- Encloses the mains wiring on the back of an actuator's gearbox and holds the cords' strain relief.
- Datum: screw axis in the gearbox's front face; x to the motor, z forward, mm. The cover sits on the back face at z -33.
- Gearbox outline there: motor end at x 119.7, bowed sides up to y ±47.2. The back is free from x 35.
- M3 threaded pads at (47, -6) and (108, -6), tops at z -35.
- Inside: capacitor from x 52.5 to 90.5 and y -42.5 to -21.5, back to z -67; potentiometer 17 across at (86.4, 13.4), back to z -70.5.
- Strain relief: snaps into a 19 x 12 round-ended hole at z -54, near (45.5, 37), facing 135° from x.
- Room ends at z -90.
- Must resist flame; dusty surroundings, 5 to 40 °C. Yearly need: 50,000.

Mains parts inside call for a flame-retardant plastic, so the cover is moulded in PC-ABS V0 with a 1.8 mm wall and 1° of draft.

It follows the gearbox outline, flush with its sides. The back is slightly domed, 45 mm deep at the middle. That leaves about 4 mm behind the potentiometer. One corner is cut off at 45° to give the strain relief a flat wall facing the way the cords leave. The hole lies across the mould's opening direction, so one slide draws it.

The screws sit at the bottom of two deep wells, whose 1.8 mm floors rest on the threaded pads. Short M3 screws then hold the cover, where screws from the outer face would have to be over 40 mm long. The wells also close the wiring space off from the screw heads.

The part in CadQuery (millimetres):

```python
"""Cover."""

import math
import cadquery as cq

AXIS_HEIGHT = 47.5
CASE_RIGHT, END_R = 120, 240
CROWN_X, SIDE_R = 62, 760
BACK = -33
PAD_Z = -35                             # top of the screw bosses under the cover
COVER_WALL, COVER_LEFT, COVER_DEPTH, DOME_R = 1.8, 35, 45, 190
SLANT_AT, SLANT_ANGLE = (45.5, 37), 135    # middle of the slanted corner, and the way it faces
COVER_SCREWS = [(47, -6), (108, -6)]
RELIEF_Z, RELIEF_HOLE = -54, (19, 12)
tan = lambda degrees: math.tan(math.radians(degrees))


def polar(r, angle, about=(0, 0)):
    return about[0] + r * math.cos(math.radians(angle)), about[1] + r * math.sin(math.radians(angle))


def post(at, d, root, top, draft):
    """A drafted round boss or core pin, d across at its top."""
    foot = d / 2 + abs(top - root) * tan(draft)
    return (
        cq.Workplane("XZ", origin=(*at, 0))
        .polyline([(0, top), (d / 2, top), (foot, root), (0, root)])
        .close()
        .revolve(360, (0, 0), (0, 1))
    )


COVER_DRAFT = 1
COVER_CENTRE = ((COVER_LEFT + CASE_RIGHT) / 2, 0)
RELIEF_PLANE = cq.Plane(
    origin=(*polar((RELIEF_Z - BACK) * tan(COVER_DRAFT), SLANT_ANGLE, SLANT_AT), RELIEF_Z),
    xDir=(0, 0, 1),
    normal=(*polar(1, SLANT_ANGLE), 0),
)


def bowed(centre, r):
    """A drafted disc, r in radius at BACK, whose rim forms one bowed side."""
    height = COVER_DEPTH + 1
    return cq.Workplane(obj=cq.Solid.makeCone(
        r, r - height * tan(COVER_DRAFT), height, cq.Vector(*centre, BACK), cq.Vector(0, 0, -1)
    ))


def outside(at, angle):
    """A block beyond the flat drafted wall that passes through at and faces angle."""
    lean = math.radians(COVER_DRAFT)
    wall = cq.Plane(
        origin=(*at, BACK),
        xDir=(*polar(1, angle + 90), 0),
        normal=(*polar(math.cos(lean), angle), -math.sin(lean)),
    )
    return cq.Workplane(wall).rect(200, 200).extrude(300)


def cover_body(inset):
    """The gearbox's motor end, with one corner cut off for the cords, under a domed face."""
    edge = 0.3 + inset
    body = bowed((CASE_RIGHT - END_R, 0), END_R - edge)
    for side in (1, -1):
        body = body.intersect(bowed((CROWN_X, side * (AXIS_HEIGHT - SIDE_R)), SIDE_R - edge))
    body = body.cut(outside((COVER_LEFT + inset, 0), 180))
    body = body.cut(outside(polar(-inset, SLANT_ANGLE, SLANT_AT), SLANT_ANGLE))
    dome = (
        cq.Workplane("XY")
        .sphere(DOME_R - inset)
        .rotate((0, 0, 0), (1, 0, 0), -90)
        .translate((*COVER_CENTRE, BACK - COVER_DEPTH + DOME_R))
    )
    return body.intersect(dome).edges("not >Z").fillet(2.8 - inset)


def make_cover():
    room = cover_body(COVER_WALL)
    for at in COVER_SCREWS:
        room = room.cut(post(at, 9.6, BACK - COVER_DEPTH, PAD_Z, COVER_DRAFT))
    cover = cover_body(0).cut(room)
    for at in COVER_SCREWS:
        cover = cover.cut(post(at, 6.4, BACK - COVER_DEPTH, PAD_Z - COVER_WALL, COVER_DRAFT))
        cover = cover.cut(post(at, 3.4, PAD_Z - COVER_WALL, PAD_Z, 2))
    relief = (
        cq.Workplane(RELIEF_PLANE)
        .workplane(offset=1)
        .slot2D(*RELIEF_HOLE)
        .extrude(-COVER_WALL - 2)
    )
    return cover.cut(relief)


result = make_cover()
```
